- Job: guide the sliding stem of a hand-driven valve, keep it from turning, and centre the housing above.
- Datum: the bonnet's outer face, heights upward.
- Stem: stainless, 13.9 mm, strokes 18.2 mm. A cross pin, 3 mm in diameter and 24 mm long, moves with it, its axis from 31.2 to 49.4 mm. The stem gets thinner from 3.8 mm above that axis.
- Below: a welded steel collar with an 18 mm bore from 23.5 to 28 mm. A bellows that must not be twisted more than about 0.1° starts under it.
- Around: the housing's 27 mm bore.
- Above: a turning nut from 51.5 mm.
- Loads: 2 N m of torque from the pin. If the valve jams near its open end, with the stem at its highest, 670 N sideways on the stem, 25 mm below the collar's bore.
- Air side, greased, up to 60 °C.
- 500 a year.

The stem is stainless, so the bush is phosphor bronze, which runs on it without galling. It is turned in one chucking, so that bore and outside stay true to each other.

An 18.05 mm spigot, 4.2 mm long, is pressed into the collar; a rolled knurl helps it hold the torque. Above it the body is 26.9 mm across and centres the housing with 0.1 mm of play. The 14 mm bore runs the whole 27.2 mm, and the stem fills it at its highest. A jam there puts about 670 x 52/27 = 1.3 kN on the lower end, or 18 MPa over the lowest 5.2 mm.

A slot is sawn across from the top, 3.04 mm wide, down to 29 mm. With 0.04 mm of play on a 24 mm pin the stem can turn 0.04/24, or 0.1°. The floor lies 0.7 mm below the pin at its lowest, so the pin never acts as a stop. The top, at 51 mm, still covers the pin at its highest and clears the nut by 0.5 mm.

The part in FreeCAD (millimetres):

```python
"""Guide bush."""

import FreeCAD as App
import Part
from FreeCAD import Vector

EDGE, BREAK = 0.5, 0.3  # chamfers
PLAY = 0.05
STEM_D = 14
KEY_D = 3
KEY_PLAY = 0.04
GUIDE_PLAY = 0.1
BELLOWS_Z = -6.5
BELLOWS_L = 30
NECK_BORE = 27
BUSH_D = 18
BUSH_L = 4.2
BUSH_TOP = 51
SLOT_Z = 29
COLLAR_Z = BELLOWS_Z + BELLOWS_L
COLLAR_TOP = COLLAR_Z + BUSH_L + BREAK


def section(*steps):
    """A turned half section from (diameter, height, chamfer)."""
    return [(Vector(d / 2, 0, z), size) for d, z, size in steps]


BUSH_SECTION = section((STEM_D, COLLAR_TOP - BUSH_L, BREAK), (BUSH_D + PLAY, COLLAR_TOP - BUSH_L, BREAK), (BUSH_D + PLAY, COLLAR_TOP, 0),
                       (NECK_BORE - GUIDE_PLAY, COLLAR_TOP, BREAK), (NECK_BORE - GUIDE_PLAY, BUSH_TOP, EDGE), (STEM_D, BUSH_TOP, BREAK))


def outline(corners):
    points = []
    for i, (corner, size) in enumerate(corners):
        if size:
            before = corners[i - 1][0]
            after = corners[(i + 1) % len(corners)][0]
            for neighbour in (before, after):
                direction = (neighbour - corner).normalize()
                points.append(corner + direction * size)
        else:
            points.append(corner)
    return Part.Face(Part.makePolygon(points + points[:1]))


def turned(half_section):
    return outline(half_section).revolve(Vector(0, 0, 0), Vector(0, 0, 1), 360)


bush = turned(BUSH_SECTION)
slot_width = KEY_D + KEY_PLAY
slot = Part.makeBox(NECK_BORE, slot_width, 2 * (BUSH_TOP - SLOT_Z),
                    Vector(-NECK_BORE / 2, -slot_width / 2, SLOT_Z))

result = bush.cut(slot)
Part.show(result)
```
